A robot's tool shaft is hollow, and customers pull their gripper's hoses and wires through it from above. The shaft's hardened steel end is 25 mm across with a 14 mm bore, and its rim would chafe them. The shaft rises and falls by 200 mm and turns a full turn each way, so the lines rub there all day.

Design a mouthpiece for that end. It has to pass a bundle of up to 10 mm and must not work loose. A collar on the shaft ends 7 mm below the shaft's top; the mouthpiece goes on last, so it need not pass through anything. 200 a year, dry indoor air.

A smooth ring that lines the bore and covers the rim is enough. It is a small round part, so it is turned from brass C360, which cuts cleanly and leaves a smooth bore without further work.

The spigot is 13.96 mm across and 8 mm long. In the 14 mm bore that leaves 0.02 mm all round for adhesive, which holds it without a thread or cross screw in the hardened shaft.

The bore is 11 mm, so a 10 mm bundle still slides, and the spigot keeps a wall of about 1.5 mm. Both ends of the bore are rounded, where the lines bend over the edge: a 0.5 mm chamfer would leave two corners at each end, which would chafe them. The upper end has a 2 mm radius, which opens the bore to 15 mm at the top of the head, and the lower end a 0.5 mm radius, both running smoothly into the bore.

The head is 26 mm across and 2 mm thick. It covers the whole steel rim with 0.5 mm to spare, and sets the depth when the cap is pushed in.

The part in CadQuery (millimetres):

```python
"""Quill cap."""

import cadquery as cq

LEAD_IN = 0.5
BOND_GAP = 0.04
QUILL_BORE = 14
QUILL_CAP = (26, 2, 11, 8)
QUILL_CAP_ROUNDS = (0.5, 2)  # radii at the bore's lower and upper end, where the lines bend

flange_diameter, flange_height, bore, spigot_length = QUILL_CAP

spigot = (
    cq.Workplane("XY")
    .circle((QUILL_BORE - BOND_GAP) / 2)
    .extrude(-spigot_length)
    .faces("<Z")
    .edges()
    .chamfer(LEAD_IN)
)

piece = (
    cq.Workplane("XY")
    .circle(flange_diameter / 2)
    .extrude(flange_height)
    .edges("%CIRCLE")
    .chamfer(LEAD_IN)
    .union(spigot)
    .faces(">Z")
    .workplane()
    .hole(bore)
)

for end, radius in zip(("<Z", ">Z"), QUILL_CAP_ROUNDS):
    piece = piece.faces(end).edges(cq.selectors.RadiusNthSelector(0)).fillet(radius)

result = piece
```
